This part joins the left wheels of a small tracked robot to its top plate. Measure x rearward from the front frame screw, depth from the top plate's underside, and inward from the part's outer face.

- Top plate: a 3 mm screw at x 0, 6.5 mm inward, and a 4-40 screw at x 166, 6 mm inward. The gearbox hangs from the rear screw and pries at it with up to 170 N in a jam.
- Four 3 mm steel axles pass through: x -0.3 at depth 7.1; x 62.9, 103.2 and 143.5 at depth 32.5. A jammed track pulls the front one rearward with up to 70 N, 13.2 mm outside the outer face. The right side's bracket holds the same axles, 60.5 mm away from wall middle to wall middle.
- Wheel hubs turn 0.3 mm from the outer face.
- Keep 5 mm radius free round the drive shaft at x 173, depth 13.5.
- The floor is at depth 45.5; stay 6 mm clear of it.
- Hands must reach the wiring under the plate from the side.
- At most 15 g. 2,000 a year.

A flat wall with two tabs does this job, so it is laser cut, bent and drilled from 1.5 mm aluminium 5052. It weighs about 12 g; steel of the same thickness would weigh 35 g.

The two flanges are 10.5 mm wide and only as long as their joints need: 11 mm at the front, 18.5 mm at the rear where the gearbox hangs. Between them the upper edge dips to 20 mm depth. That opens the side for a hand and saves 10 g.

The lower edge is at 38 mm, which leaves 7.5 mm to the floor and 3.9 mm of metal under the road axles' holes. The rear edge slants and passes 6.9 mm from the drive shaft's axis.

Axle holes are 3.2 mm. The track pulls 14 mm outside the wall's middle, so with one track jammed the front hole carries 70 x (60.5 + 14) / 60.5 = 86 N and sees 86 / (3 x 1.5) = 19 MPa. It lies 2.5 mm from the bend, so drilling follows bending.

The model, in build123d:

```python
"""Left bracket.

x runs rearward, with the front frame screw at -92; y runs inward from the outer face; z runs up from the underside of the deck, the top plate.
DECK_TOP, ROAD_Z and IDLER's second value are heights above the floor. BRACKET_Y and the bolts' second values are distances from the robot's centre plane.
"""

from build123d import *

DECK_TOP = 48
DECK_T = 2.5
NOSE_X = -102.5
HOLE_D = 3.2  # clears 4-40 and M3 (ISO 273, fine)
FRONT_BOLT = (-92, 24.5)
REAR_BOLT = (74, 25)
ROAD_X, ROAD_STEP, ROAD_Z = 11.2, 40.3, 13
IDLER = (-92.3, 38.4)
BRACKET_Y, BRACKET_T, BEND_R = 31, 1.5, 1.5
FLANGE_W, FLANGE_R = 10.5, 2  # under the deck
FRONT_FLANGE, REAR_FLANGE = (-97, -86), (62, 80.5)
KEEL_Z, KEEL = -38, (-29, 53)  # the straight lower edge
CHIN_Z = -9.8
SADDLE_Z, SADDLE = -20, (-44, 48.5)  # the dip in the upper edge
CORNER_R = 4
AXLE_HOLE_D = 3.2
DECK_UNDER = DECK_TOP - DECK_T
ROAD_AXLES = [(ROAD_X + k * ROAD_STEP, ROAD_Z) for k in (-1, 0, 1)]
AXLE_HOLES = [(x, z - DECK_UNDER) for x, z in (IDLER, *ROAD_AXLES)]


def bracket_profile(top, holes, plane=Plane.XY):
    """A side bracket with its axle holes; its two flanges reach up to top."""
    bend = -BEND_R - BRACKET_T
    with BuildSketch(plane) as profile:
        Polygon((FRONT_FLANGE[0], top), (FRONT_FLANGE[0], CHIN_Z), (KEEL[0], KEEL_Z), (KEEL[1], KEEL_Z),
                (REAR_FLANGE[1], bend), (REAR_FLANGE[1], top), (REAR_FLANGE[0], top), (REAR_FLANGE[0], bend),
                (SADDLE[1], SADDLE_Z), (SADDLE[0], SADDLE_Z), (FRONT_FLANGE[1], bend), (FRONT_FLANGE[1], top), align=None)
        fillet(profile.vertices().filter_by_position(Axis.Y, KEEL_Z, CHIN_Z), CORNER_R)
        with Locations(*holes):
            Circle(AXLE_HOLE_D / 2, mode=Mode.SUBTRACT)
    return profile.sketch


with BuildPart() as bracket:
    with BuildSketch(Plane.YZ) as section:
        Polygon((0, 0), (0, KEEL_Z), (BRACKET_T, KEEL_Z), (BRACKET_T, -BRACKET_T), (FLANGE_W, -BRACKET_T), (FLANGE_W, 0), align=None)
        fillet(section.vertices().sort_by_distance((BRACKET_T, -BRACKET_T))[0], BEND_R)
        fillet(section.vertices().sort_by_distance((0, 0))[0], BEND_R + BRACKET_T)
    extrude(amount=-NOSE_X, both=True)
    extrude(bracket_profile(0, AXLE_HOLES, Plane.XZ), -FLANGE_W, mode=Mode.INTERSECT)
    fillet(bracket.edges().filter_by(Axis.Z).group_by(Axis.Y)[-1], FLANGE_R)
    with Locations(*((x, BRACKET_Y - y) for x, y in (FRONT_BOLT, REAR_BOLT))):
        Hole(HOLE_D / 2, BRACKET_T)

result = bracket.part
```
